The lever of a locking window handle, with the lock in its neck. Datum: sash z = 0, spindle axis; lever down is -y.

- Runs in a 14 mm bush, z 6 to 18, inside a fixed steel sleeve, 20 mm outside, that ends at z 17.1. Held by retaining ring DIN 471 14x1 at z 1.4. Drives a ring at z 3 to 6 by two 3.9 mm round keys, 7.9 mm out, 66° from x.
- Grips a 7 mm square spindle, h9 key steel, up to z 21, against 100 N.
- Cover rises to z 13.7; its spring, 22.8 mm outside, seats at z 18.3.
- Lock ring: 20 mm outside, bore 16.2, wings 15 mm wide, y 12.2 to -18.5, rises to z 30.5. Its 3.4 mm springs at (5.5, 8.9) and (-5.5, -16.3) seat at z 36.5.
- Plug at y -10: 10.3 x 18.1 mm, 14 mm head, tail 27 mm deep; wafers reach 6.35 mm out. Pin 2x8, 15 mm under the face.
- Face below z 54; 35 mm behind the grip; under 150 g.
- Once: 1000 N sideways at 100 mm, locked; 600 N outward at 50 mm.
- 200,000 yearly.

Neck, post and arm are one pressure die casting in aluminium A380. At roughly 34 cm³ it weighs about 90 g; zinc would pass 200 g.

The face at z 49 gives the plug its depth and leaves about 41 mm behind the grip. The arm is 20 mm wide and its back swells toward the neck. With 1000 N at 100 mm its root sees about 165 MPa, more in the 2.5 mm fillet, so it may take a set; test this.

The well for the lock ring opens toward the sash, so a straight core forms it, with the post standing inside. The lock's core comes from the face and also forms the wafer grooves.

Fits are machined. The journal is 13.93 mm; the outward pull bends it with 30,000 / 237 = 127 MPa. The socket is broached to 6.94 mm H7, up to z 21.5, because a drafted hole wouldn't grip the spindle. An h9 spindle measures 6.964 to 7 mm and the socket 6.94 to 6.955 mm, which leaves 0.009 to 0.06 mm of interference; a 6.96 mm socket could be 0.011 mm loose. With a friction of 0.1 on 480 mm² of flats, 100 N needs 100 / 48 = 2.1 MPa, which a ring 7 mm inside and 14 mm outside gives at under 0.001 mm. The tightest pair swells the journal by about 0.04 mm, within its 0.07 mm of play. It also stretches the socket by 0.06 / 7 = 0.9%, so the wall yields; A380 breaks at about 3%, but the corners see more than the average, so press the tightest pair and look for cracks there. The plug's bore is 10.5 mm, then 10 mm for its tail. The pin's hole, 1.98 mm, is drilled from below for a press fit.

The part in CadQuery (millimetres):

```python
"""Lever."""

import math
import cadquery as cq

SPINDLE = 7
SPINDLE_R = 0.5
DRAFT = 1.5
CORE_DRAFT = 2
PIN_DRAFT = 0.6
COVER_TOP = 11.5
COVER_LIFT = 2.2
BASE_H = 10
COVER_SEAT = 0.3
COVER_SPRING = dict(wire=1.1, outer=22.8, active_coils=2, free_length=13, fitted_length=7.1)
PLATE_T = 3
SLEEVE_D = 20
PLATE_Z = BASE_H - PLATE_T
BUSH_BORE = 14
BUSH_L = 12
FLANGE_T = 1
WAVE_H = 0.6
CLIP_GROOVE = 13.4
CLIP_SLOT = 1.1
CLIP_T = 1
RING_T = 3
BALL_ANGLE = 66
FLUTE_D, FLUTE_AT, FLUTE_Z = 4, 7.9, 6.5  # two flutes in the spigot drive the ring
RING_Z = PLATE_Z - FLANGE_T - RING_T
CLIP_Z = RING_Z - WAVE_H - CLIP_T
STROKE = 3.8
HUMP = 0.7
END_ROOM = 0.5
WING_W, WING_TOP, WING_BOTTOM, WING_R, BOLT_TOP = 15, 12.2, -18.5, 1.5, 26
BOLT_SPRING = dict(wire=0.4, outer=3.4, active_coils=9.5, free_length=13.6, fitted_length=10.5)
BOLT_SPRINGS = [(5.5, 8.9), (-5.5, -16.3)]  # one on each wing, so that they push it straight
FACE_Z, TOP_Y, TIP_Y = 49, 8.5, -128
FACE_W, FACE_FLAT, BEVEL = 20, 15, 1.2
ARM_T, CROWN, EDGE_R, THROAT_R = 7, 1, 0.8, 2.5
ROOT_CROWN = 2.6  # the arm's back swells toward the neck
NECK_W, NECK_TOP, NECK_FLAT, NECK_BOTTOM, NECK_DROP = 27, 18.8, 18, -22, 1.3
FOOT_R, NECK_R, CREASE_R = 14.5, 50, 1.5  # the neck's underside at the cover and at the face; its edges
POST_D, POST_DRAFT, WELL_D, RECESS_D = 15.6, 0.9, 21, 23.5
SPIGOT_D, SPIGOT_Z, STOCK = BUSH_BORE - 0.07, 0.2, 0.3  # the pressed spindle takes up half of the journal's play
SOCKET, SOCKET_Z, CORE_Z, CORE_END = SPINDLE - 0.06, 21.5, 24, 45  # cored with draft, then broached parallel to H7; grips any h9 spindle
NECK_CORES, NECK_CORE_D, NECK_CORE_END = [(-5.9, 7.8), (5.5, -16.3)], 2.6, 42  # too narrow for the bolt's springs
NECK_Z, SEAT_Z, SHOULDER_Z = COVER_TOP + COVER_LIFT, COVER_TOP - COVER_SEAT, PLATE_Z - FLANGE_T + BUSH_L
RECESS_Z, WELL_Z = SEAT_Z + COVER_SPRING["fitted_length"], BOLT_TOP + STROKE + HUMP + END_ROOM
LOCK_Y = -10
HEAD_D = 14
HEAD_ROOM = 14.4
LOCK_BORE, LOCK_DRILL, LOCK_CORE, HEAD_SUNK = 10.5, 10, 8.6, 0.6
PLUG_L = 18.1
TAIL_END = 27
PIN_HOLE = 1.98
PIN_Z = -15
WAFER_L = 10.2
WAFER_OUT, GROOVE_W = 1.25, 5.2  # the wafers' grooves in the neck
CODE = "BCACB"
WAFER_Z = [-2.7 - 2.3 * k for k in range(len(CODE))]
REAM_DEPTH, LOCK_DEPTH = PLUG_L + END_ROOM, TAIL_END + END_ROOM


def lean(height, angle):
    return height * math.tan(math.radians(angle))


def nearest_edge(body, point):
    vertex = cq.Vertex.makeVertex(*point)
    return min(body.edges().vals(), key=lambda edge: edge.distance(vertex))


def rounded_core(width, length, radius, y, top, depth, draft):
    """A rounded rectangle at the top, widening downward."""
    return (
        cq.Workplane("YX", origin=(0, y, top))
        .sketch()
        .rect(length, width)
        .vertices()
        .fillet(radius)
        .finalize()
        .extrude(depth, taper=-draft)
    )


def lever_body():
    """The outside of neck and arm."""
    back_z, reach = FACE_Z - ARM_T, NECK_W / 2 + 0.3
    # Neck: flat on top between two bevels, round below, leaning toward the arm
    sections = []
    for z, top, bottom, radius in ((NECK_Z, NECK_TOP, NECK_BOTTOM, FOOT_R), (FACE_Z, TOP_Y, NECK_BOTTOM - NECK_DROP, NECK_R)):
        low, high = bottom + radius - (radius**2 - reach**2) ** 0.5, top - (reach - NECK_FLAT / 2)
        sections.append(
            cq.Workplane("XY", origin=(0, 0, z))
            .polyline([(reach, low), (reach, high), (NECK_FLAT / 2, top), (-NECK_FLAT / 2, top), (-reach, high), (-reach, low)])
            .threePointArc((0, bottom), (reach, low))
            .close()
            .val()
        )
    neck = cq.Workplane(obj=cq.Solid.makeLoft(sections, True))
    # Arm with a crowned back
    sections = []
    for y, crown in ((0, ROOT_CROWN), (TIP_Y, CROWN)):
        ridge_z = back_z + CROWN - crown
        edge_z = ridge_z + crown * (2 * reach / FACE_W) ** 2
        sections.append(
            cq.Workplane("XZ", origin=(0, y, 0))
            .polyline([(-reach, edge_z), (-reach, FACE_Z), (reach, FACE_Z), (reach, edge_z)])
            .threePointArc((0, ridge_z), (-reach, edge_z))
            .close()
            .val()
        )
    body = neck.union(cq.Workplane(obj=cq.Solid.makeLoft(sections, True)))
    throat = nearest_edge(body, (0, NECK_BOTTOM - NECK_DROP, back_z + CROWN - ROOT_CROWN))
    body = body.newObject([throat]).fillet(THROAT_R).clean()
    # Flat sides from the cover to the bevels of the face
    sides = (
        cq.Workplane("XZ")
        .moveTo(0, FACE_Z)
        .lineTo(FACE_FLAT / 2, FACE_Z)
        .tangentArcPoint((FACE_W / 2, FACE_Z - BEVEL), relative=False)
        .lineTo(NECK_W / 2, NECK_Z)
        .lineTo(0, NECK_Z)
        .mirrorY()
        .extrude(10 - TIP_Y, both=True)
    )
    tip = cq.Face.makePlane(basePnt=cq.Vector(0, TIP_Y, back_z), dir=cq.Vector(0, 1, -lean(1, CORE_DRAFT)))
    body = body.intersect(sides).split(tip).solids(">Y").clean()
    creases = [nearest_edge(body, (x, TIP_Y / 2, back_z)) for x in (-reach, reach)]
    body = body.newObject(creases).fillet(CREASE_R).clean()
    return body.edges().fillet(EDGE_R).clean()


def lever_casting():
    """The lever as cast, but for the cores of socket and lock."""
    # recess for the cover spring
    depth = RECESS_Z - NECK_Z
    recess = cq.Solid.makeCone(RECESS_D / 2 + lean(depth, DRAFT), RECESS_D / 2, depth, cq.Vector(0, 0, NECK_Z))
    # well for the bolt
    depth, play = WELL_Z - NECK_Z, 0.1
    well = rounded_core(
        WING_W + 2 * play, WING_TOP - WING_BOTTOM + 2 * play, WING_R + play, (WING_TOP + WING_BOTTOM) / 2, WELL_Z, depth, 1
    ).union(cq.Workplane(obj=cq.Solid.makeCone(WELL_D / 2 + lean(depth, 1), WELL_D / 2, depth, cq.Vector(0, 0, NECK_Z))))
    # post and spigot
    rough, step_z = SPIGOT_D / 2 + STOCK, SHOULDER_Z - STOCK
    post = (
        cq.Workplane("XZ")
        .polyline([
            (0, WELL_Z), (0, SPIGOT_Z), (rough - 0.6, SPIGOT_Z), (rough, SPIGOT_Z + 0.6), (rough + lean(step_z, POST_DRAFT), step_z),
            (POST_D / 2, step_z), (POST_D / 2 + lean(WELL_Z - step_z, POST_DRAFT), WELL_Z),
        ])
        .close()
        .revolve(360, (0, 0, 0), (0, 1, 0))
    )
    lever = (
        lever_body()
        .cut(cq.Workplane(obj=recess))
        .cut(well)
        .union(post)
        .edges(cq.selectors.BoxSelector((-30, -30, WELL_Z - 0.1), (30, 30, WELL_Z + 0.1), boundingbox=True))
        .fillet(END_ROOM)
        .clean()
    )
    # Pockets for the bolt's springs, and two that only core the neck
    for places, d, z in ((BOLT_SPRINGS, BOLT_SPRING["outer"] + 0.2, BOLT_TOP + BOLT_SPRING["fitted_length"]), (NECK_CORES, NECK_CORE_D, NECK_CORE_END)):
        depth = z - WELL_Z + END_ROOM
        for x, y in places:
            pocket = cq.Solid.makeCone(d / 2 + lean(depth, DRAFT), d / 2, depth, cq.Vector(x, y, WELL_Z - END_ROOM))
            lever = lever.cut(cq.Workplane(obj=pocket))
    return lever


def socket_core():
    core = rounded_core(SOCKET - 0.7, SOCKET - 0.7, SPINDLE_R, 0, CORE_Z, CORE_Z, PIN_DRAFT)
    return core.union(rounded_core(5.3, 4.3, 1, 0.5, CORE_END, CORE_END - CORE_Z, 1))


def lock_core():
    """The lock's rough bore, two grooves for the wafers, and a seat for the plug's head."""
    bore = cq.Solid.makeCone(LOCK_CORE / 2, LOCK_CORE / 2 + lean(LOCK_DEPTH, 1), LOCK_DEPTH, cq.Vector(0, 0, -LOCK_DEPTH))
    seat = cq.Solid.makeCone(HEAD_ROOM / 2, HEAD_ROOM / 2 + lean(HEAD_SUNK, 5), HEAD_SUNK, cq.Vector(0, 0, -HEAD_SUNK))
    grooves = (
        cq.Workplane("XY", origin=(0, 0, WAFER_Z[-1] - 0.8))
        .sketch()
        .circle(WAFER_L / 2 + WAFER_OUT)
        .rect(GROOVE_W, HEAD_D, mode="i")
        .vertices()
        .fillet(0.3)
        .finalize()
        .extrude(0.8 - WAFER_Z[-1], taper=-1)
    )
    core = cq.Workplane(obj=bore).union(cq.Workplane(obj=seat)).union(grooves)
    return core.translate((0, LOCK_Y, FACE_Z))


lever = lever_casting().cut(socket_core()).cut(lock_core())

# journal and shoulder, and the clip's groove
journal = (
    cq.Workplane("XZ")
    .moveTo(SPIGOT_D / 2, 0)
    .lineTo(SLEEVE_D / 2, 0)
    .lineTo(SLEEVE_D / 2, SHOULDER_Z)
    .lineTo(SPIGOT_D / 2 + 0.2, SHOULDER_Z)
    .tangentArcPoint((SPIGOT_D / 2, SHOULDER_Z - 0.2), relative=False)
    .close()
    .revolve(360, (0, 0, 0), (0, 1, 0))
)
clip_groove = (
    cq.Workplane("XZ")
    .moveTo(CLIP_GROOVE / 2 + 0.5, CLIP_Z + CLIP_SLOT / 2)
    .rect(1, CLIP_SLOT)
    .revolve(360, (0, 0, 0), (0, 1, 0))
)
lever = lever.cut(journal.union(clip_groove))

flutes = cq.Workplane("XY").polarArray(FLUTE_AT, BALL_ANGLE, 360, 2).circle(FLUTE_D / 2).extrude(FLUTE_Z)
socket = cq.Workplane("XY").sketch().rect(SOCKET, SOCKET).vertices().fillet(SPINDLE_R).finalize().extrude(SOCKET_Z)
lever = lever.cut(flutes).cut(socket)

lock = cq.Workplane("XY", origin=(0, LOCK_Y, FACE_Z))
lever = lever.cut(lock.circle(LOCK_DRILL / 2).extrude(-LOCK_DEPTH))
lock = cq.Workplane("XY", origin=(0, LOCK_Y, FACE_Z))
lever = lever.cut(lock.circle(LOCK_BORE / 2).extrude(-REAM_DEPTH))

# the pin goes in from below
pin = cq.Workplane("XZ", origin=(0, LOCK_Y, FACE_Z + PIN_Z)).circle(PIN_HOLE / 2).extrude(-NECK_BOTTOM)
result = lever.cut(pin)
```
